Small coreless motors drive the rotors of a toy-sized quadcopter through one pair of gears, and this is the driving one. It fits a 1 mm h5 motor shaft that stands 5 mm out of the motor's face, past a bearing nose 0.5 mm high, and meshes at 11.29 mm with an acetal gear of 64 teeth, module 0.3, 20 degrees, shifted -0.3, whose 1.7 mm rim starts 1.9 mm from the shaft's free end and can float 0.3 mm toward the motor. It passes a 4.5 mm hole as the motor is fitted, carries 1.35 mN m at up to 39,000 rpm, and must go on without loading the motor's bearings, whose shaft can be backed from behind; the yearly need is 240,000.

Eleven teeth complete the 75 that the centre distance allows. A shift of +0.3 reduces undercutting on so few teeth and gives a 4.1 mm tip diameter, which passes the 4.5 mm hole. Brass C360 turns and hobs cleanly.

The shaft has no flat, so the torque relies on a press fit. Only the first 1.5 mm of the bore grips. It is broached to 0.988 mm, +0.005 at most, which is 0.003 to 0.012 mm tight on an h5 shaft. The rest is a 1.05 mm pilot that starts the pinion straight and keeps the pressing short. The grip lies below the meshing rim, so swelling there does not disturb the running teeth.

At 4 mm long, the pinion covers the rim from 1.9 to 3.6 mm and through its float, and stays 0.5 mm off the motor's bearing nose.

The model, in build123d:

```python
"""Pinion."""

import math
from functools import cache
from build123d import *

MODULE = 0.3
PINION_TEETH = 11
SHIFT = 0.3
MOTOR_SHAFT = 1
PINION_L, PINION_LEAD_IN = 4, 0.2
PINION_BORE, PINION_GRIP, PINION_PILOT = MOTOR_SHAFT - 0.012, 1.5, 1.05  # a short grip on the h5 shaft, below the mesh: 150 N to press on, 70 mN m to slip


def rounded(corners, inset=0.0, plane=Plane.XY):
    """A face through corners (u, v) or (u, v, radius), its sides moved in by inset."""
    points = [Vector(c[0], c[1]) for c in corners]
    sense = math.copysign(1, sum(a.cross(b).Z for a, b in zip(points, points[1:] + points[:1])))
    bends = []
    for k, (point, corner) in enumerate(zip(points, corners)):
        come, go = (point - points[k - 1]).normalized(), (points[(k + 1) % len(points)] - point).normalized()
        point += Vector(0, 0, sense).cross(come + go) * (inset / (1 + come.dot(go)))
        radius, half = corner[2] if len(corner) > 2 else 0, math.radians(come.get_angle(go)) / 2
        leg = radius * math.tan(half)
        bends.append((point - come * leg, point + (go - come).normalized() * radius * (1 / math.cos(half) - 1), point + go * leg, radius))
    edges = []
    for (start, crown, end, radius), following in zip(bends, bends[1:] + bends[:1]):
        if radius:
            edges.append(Edge.make_three_point_arc(start, crown, end))
        edges.append(Edge.make_line(end, following[0]))
    return plane * Face(Wire(edges))


def toothed(teeth, shift, thinning, z):
    """An involute spur outline of 20 degrees with a tooth on +x."""
    pitch, pressure = MODULE * teeth / 2, math.radians(20)
    base, tip, root = pitch * math.cos(pressure), pitch + MODULE * (1 + shift), pitch - MODULE * (1.25 - shift)
    involute = lambda r: math.tan(a := math.acos(min(base / r, 1))) - a
    half = lambda r: (MODULE * (math.pi / 2 + 2 * shift * math.tan(pressure)) - thinning) / (2 * pitch) + involute(pitch) - involute(r)
    at = lambda r, angle: Vector(r * math.cos(angle), r * math.sin(angle), z)
    start, edges = max(root, base), []
    for k in range(teeth):
        mid, step = 2 * math.pi * k / teeth, 2 * math.pi / teeth
        rise, fall = ([at(r, mid + side * half(r)) for r in (start, (2 * start + tip) / 3, tip)] for side in (-1, 1))
        edges += [Edge.make_three_point_arc(*rise), Edge.make_three_point_arc(rise[2], at(tip, mid), fall[2]), Edge.make_three_point_arc(*fall[::-1])]
        gap = [at(root, mid + half(start)), at(root, mid + step / 2), at(root, mid + step - half(start))]
        edges.append(Edge.make_three_point_arc(*gap))
        if start > root:
            edges += [Edge.make_line(fall[0], gap[0]), Edge.make_line(gap[2], at(start, mid + step - half(start)))]
    return Face(Wire(edges))


@cache
def make_pinion():
    with BuildPart() as pinion:
        extrude(toothed(PINION_TEETH, SHIFT, 0, 0), PINION_L, dir=(0, 0, 1))
        bore, pilot = PINION_BORE / 2, PINION_PILOT / 2
        hole = [(0, 0), (bore, 0), (bore, PINION_GRIP), (pilot, PINION_GRIP + pilot - bore), (pilot, PINION_L - PINION_LEAD_IN), (pilot + PINION_LEAD_IN, PINION_L), (0, PINION_L)]
        revolve(rounded(hole, plane=Plane.XZ), Axis.Z, mode=Mode.SUBTRACT)
    return pinion.part


result = make_pinion()
```
